The frame counter of a 35 mm camera sits on top of the winding lever. Its shaft turns 9° short of a full turn at each frame, so a dial carried round by friction shows the next mark. The user sets it to zero with a fingertip.

Heights are from the shaft's shoulder, upward:
- Below: the lever's top at -0.1 mm, and a fixed washer 8 mm across from 0 to 0.5 mm, on which the dial rides.
- Centre: a nut with a neck 6.3 mm across, and above it a flange 12.8 mm across with its underside at 1.85 mm.
- Under the flange: a spring washer 12 mm across, 0.7 mm high when pressed, giving 8 N.
- Around: a bezel with a 24 mm bore, its rim at 1.1 mm.
- Slip torque: about 10 N mm, from both faces of the dial.
- Films of up to 36 frames; marks read from above.
- 150 a year.

Nine degrees a frame means 40 marks, enough for 36 frames. The dial is turned from brass C360, then notched, engraved, drilled and satin chromed.

The disc is 23.7 mm across, which leaves 0.15 mm all round inside the bezel, and 0.95 mm thick, so its face lies just below the rim. An 8.4 mm recess underneath drops over the fixed washer. The 6.4 mm bore clears the nut's neck, and the 0.65 mm web between them rides on the fixed washer. A 13.2 mm recess above gives the spring washer and the nut's flange room.

Round the recess stands a collar 15.6 mm across with 40 notches for the fingertip. At its radius, 10 N mm takes only 1.3 N. The ticks are 1.2 mm long, and every fifth one is 2.2 mm, so that they can be counted at a glance. The eight long ticks alone would give no zero: frames 0, 5 and 10 would read the same. So one long tick has a dot to count from, 0.8 mm across and 0.3 mm deep, drilled in line with it 8.7 mm from the centre, which leaves 0.5 mm to the collar and to the tick.

The part in FreeCAD (millimetres):

```python
"""Counter dial, right way up. The shaft's shoulder, the zero of the brief's heights, lies at z = DIAL_Z."""

import FreeCAD as App
import Part
from FreeCAD import Vector

DIAL_Z = 72.35

DIAL_TOP, DIAL_SEAT, DIAL_HUB, DIAL_R, COLLAR_R, FRAMES = DIAL_Z + 0.95, DIAL_Z + 0.5, DIAL_Z + 1.15, 11.85, 7.8, 40
DIAL = [(8.4, DIAL_Z), (2 * DIAL_R, DIAL_Z), (2 * DIAL_R, DIAL_TOP), (2 * COLLAR_R, DIAL_TOP), (2 * COLLAR_R, DIAL_TOP + 1), (13.2, DIAL_TOP + 1), (13.2, DIAL_HUB),
        (6.4, DIAL_HUB), (6.4, DIAL_SEAT), (8.4, DIAL_SEAT)]
TICKS = [(1.2, FRAMES), (2.2, FRAMES // 5)]  # length, number
ZERO_R, ZERO_D, ZERO_DEPTH = 8.7, 0.8, 0.3  # the dot that marks one long tick as zero

X, Z = Vector(1, 0, 0), Vector(0, 0, 1)


def polar_array(shape, count):
    return [shape.rotated(Vector(), Z, 360 * i / count) for i in range(count)]


profile = [Vector(d / 2, 0, z) for d, z in DIAL]
dial = Part.Face(Part.makePolygon(profile + profile[:1])).revolve(Vector(), Z, 360)

notch = Part.makeCylinder(0.5, 2, Vector(COLLAR_R + 0.2, 0, DIAL_TOP))
dial = dial.cut(polar_array(notch, FRAMES))

for long, count in TICKS:
    tick = Part.makeBox(long + 0.1, 0.2, 0.2, Vector(-(long + 0.1) / 2, -0.1, -0.1))
    tick = tick.rotated(Vector(), X, 45).translated(Vector(DIAL_R - long / 2, 0, DIAL_TOP))
    dial = dial.cut(polar_array(tick, count))

dial = dial.cut(Part.makeCylinder(ZERO_D / 2, ZERO_DEPTH, Vector(ZERO_R, 0, DIAL_TOP - ZERO_DEPTH)))

result = dial.removeSplitter()
Part.show(result)
```
